- Closes the top of a welded box between the two side walls of a robot's turret, so that the walls cannot rack when the arm is swung with up to 6,100 Nm.
- Coordinates: forward of the swivel axis / above the hall floor, in mm.
- Side walls: 324 apart, inside faces.
- Front plate: its top ledge ends at 483 / 1,245.
- Cross tie: its top face starts at 297 / 1,102 and rises forward by 4 degrees.
- Above: the lower arm's foot turns about 350 / 1,460 and sweeps a radius of up to 225.
- Two stop blocks stand on this part. When the arm runs into one, its buffer takes 1.55 kJ over 40 mm, 39 kN on average.
- The box is open only from above by the time this part goes in.
- 200 a year, indoors.

The gap to close runs from the front's ledge back under the arm, then down to the tie. One strip of 10 mm S235, laser-cut and bent once, does both and saves a seam at the corner. It goes in between the walls as the last plate and is welded along its edges. At 324 mm it would be just as wide as the gap and would jam, the more so as a bend in 10 mm plate swells at its edges. So it is 322 mm wide, which leaves 1 mm a side for the weld to fill, and the swelling at the edges of the bend is ground flush before the plate goes in.

From the ledge the top falls rearward by 10 degrees over 166 mm. Its outer face then lies 235 mm from the shoulder axis, 10 mm outside the arm's sweep. The rear leg, 112 mm long, meets the tie's sloping top square, which gives an even fillet weld. The inside bend radius is 16 mm.

The plate has no holes: the stop blocks are welded on, and carry their buffers' threads themselves.

The model, in CadQuery:

```python
"""Turret roof.

x runs to the rear from the swivel axis, so distances forward of it are negative; y is the height above the hall floor, and z runs across from the middle between the walls.
"""

import math
import cadquery as cq


def polar(radius, angle, about=(0, 0)):
    return about[0] + radius * math.cos(math.radians(angle)), about[1] + radius * math.sin(math.radians(angle))


def above(point, on, angle):
    """How far a point lies to the left of the line that leaves another at this angle."""
    across = polar(1, angle + 90)
    return (point[0] - on[0]) * across[0] + (point[1] - on[1]) * across[1]


FACED = 2  # milled off the seats of pedestal and turret once they are welded
TURRET_HALF = 175
SIDE_T = 15
SIDE_FRONT = -555
TURRET_ROOM = TURRET_HALF + FACED - SIDE_T
WALL_T = 8
FRONT_X = SIDE_FRONT + 6
LEDGE_Z = 1245
LEDGE_X = FRONT_X + 66
TIE_T = 10
TIE_BEND = 16
TIE_CORNER = (-297, 1102)
TIE_RISE = 4
ROOF_TILT, ROOF_L = 10, 166  # it falls from the front's ledge, under the lower arm's foot, and bends down square onto the tie
ROOF_PLAY = 1  # a side, so that it drops in between the walls; the welds fill it. The bend's swollen edges are ground flush
ROOF_EDGE = (LEDGE_X + WALL_T * math.tan(math.radians(ROOF_TILT)), LEDGE_Z)
ROOF_CORNER = polar(ROOF_L, -ROOF_TILT, ROOF_EDGE)
ROOF_PATH = [polar(above(ROOF_CORNER, TIE_CORNER, -TIE_RISE), -90 - TIE_RISE, ROOF_CORNER), ROOF_CORNER, ROOF_EDGE]


def fold(path, thickness, radius, width):
    """A strip with one bend: path is its outer face, and it bends to the left."""
    start, corner, end = [cq.Vector(*p) for p in path]
    m, n = [cq.Vector(a.y - b.y, b.x - a.x).normalized() for a, b in ((start, corner), (corner, end))]
    inner_corner = corner + (m + n) * (thickness / (1 + m.dot(n)))
    profile = [start, corner, end, end + n * thickness, inner_corner, start + m * thickness]
    return (
        cq.Workplane("XY")
        .polyline([(p.x, p.y) for p in profile])
        .close()
        .extrude(width / 2, both=True)
        .edges("|Z")
        .edges(cq.selectors.NearestToPointSelector(corner.toTuple()))
        .fillet(radius + thickness)
        .edges("|Z")
        .edges(cq.selectors.NearestToPointSelector(inner_corner.toTuple()))
        .fillet(radius)
    )


result = fold(ROOF_PATH, TIE_T, TIE_BEND, 2 * (TURRET_ROOM - ROOF_PLAY))
```
